Pupils change the four AA cells of a small robot through an opening in its underside, 58.4 mm long (x) and 63.9 mm wide (y), and this piece closes it without tools. Taking the opening's centre as datum, with z = 0 at the closed cover's lower face, three ledges have their tops at z = 0 and begin 34.8 mm from the centre: two on one side at x = ±20, one opposite at x = 0, each open on its outer side and reached through a way 5.6 mm wide. The cell holder, 58 x 63 mm and 1.05 N with its cells, rests on the cover with its underside at z = 3.4; it is open below, between end walls 1.5 mm thick, and its cells stand out to z = 2.6; 1,000 covers a year are needed, for indoor use.

Two fixed tabs and one spring catch suit the three ledges: hook in one side, then press the other shut. The cover is a 58 x 63.5 mm ABS plate, 2.4 mm thick, which leaves 0.2 mm all round. It is injection moulded, with tabs and barb flush with the flat underside, so the tool opens straight.

The tabs are 5 mm wide and reach 1.3 mm over their ledges. The barb reaches 0.6 mm over its own. It sits on a strip 2 mm wide, freed by a slot 40 mm long. The barb stiffens the middle 5 mm, so 17.5 mm bends on each side of it. Bending the strip 0.6 mm strains it by about 6 x 0.6 x 1/17.5² = 1.2%, which ABS takes repeatedly, and a fingernail can push it back.

Two ribs 1 mm high fill the gap up to the holder's ends, so the cells do not rattle. A 14 mm hole gives a finger hold.

The part in CadQuery (millimetres):

```python
"""Battery cover. Hooks in by two tabs and snaps shut; a fingernail pushes the barb back off its ledge."""

import cadquery as cq

PLAY = 0.2  # between faces that slide
CATCH = 0.6
WELL_WALL = 2.3
BOARD_W = 63.5
HOLDER_L, HOLDER_W, HOLDER_H, HOLDER_Z, HOLDER_WALL = 58, 63, 15, 33, 1.5
BAY_L, BAY_W = HOLDER_L + 2 * PLAY, BOARD_W + 2 * PLAY
COVER_Z, COVER_T, COVER_TAB_X, COVER_TAB_W, COVER_TAB_L, COVER_TAB_T = 14.6, 2.4, 20, 5, 1.3, 2
LEDGE_Y = BAY_W / 2 + WELL_WALL + 0.6  # the cover's tabs and barb lie on ledges outside the well
COVER_SPRING_L, COVER_SPRING_W, COVER_SLOT = 40, 2, 1.2
FROM_BELOW = (True, True, False)

half = BAY_W / 2 - PLAY
cover = (
    cq.Workplane("XY")
    .box(BAY_L - 2 * PLAY, 2 * half, COVER_T, centered=FROM_BELOW)
    .edges("|Z")
    .fillet(1)
)
slot = (
    cq.Workplane("XY")
    .center(0, half - COVER_SPRING_W - COVER_SLOT / 2)
    .slot2D(COVER_SPRING_L, COVER_SLOT)
    .extrude(COVER_T)
)
finger_hole = cq.Workplane("XY").center(0, half - 16).circle(7).extrude(COVER_T)
tabs = (
    cq.Workplane("XY")
    .pushPoints([(side * COVER_TAB_X, -half) for side in (-1, 1)])
    .box(COVER_TAB_W, 2 * (LEDGE_Y + COVER_TAB_L - half), COVER_TAB_T, centered=FROM_BELOW)
)
barb = (
    cq.Workplane("YZ")
    .polyline([(half, 0), (LEDGE_Y + CATCH, 0), (LEDGE_Y + CATCH, 0.6), (LEDGE_Y - 0.4, COVER_T), (half, COVER_T)])
    .close()
    .extrude(COVER_TAB_W / 2, both=True)
)
ribs = (  # ribs under the holder's ends
    cq.Workplane("XY", origin=(0, 0, COVER_T))
    .pushPoints([(sx * (HOLDER_L / 2 - HOLDER_WALL), 0) for sx in (-1, 1)])
    .box(HOLDER_WALL, HOLDER_W / 2, HOLDER_Z - HOLDER_H - COVER_Z - COVER_T, centered=FROM_BELOW)
)

result = cover.cut(slot).cut(finger_hole).union(tabs).union(barb).union(ribs)
```
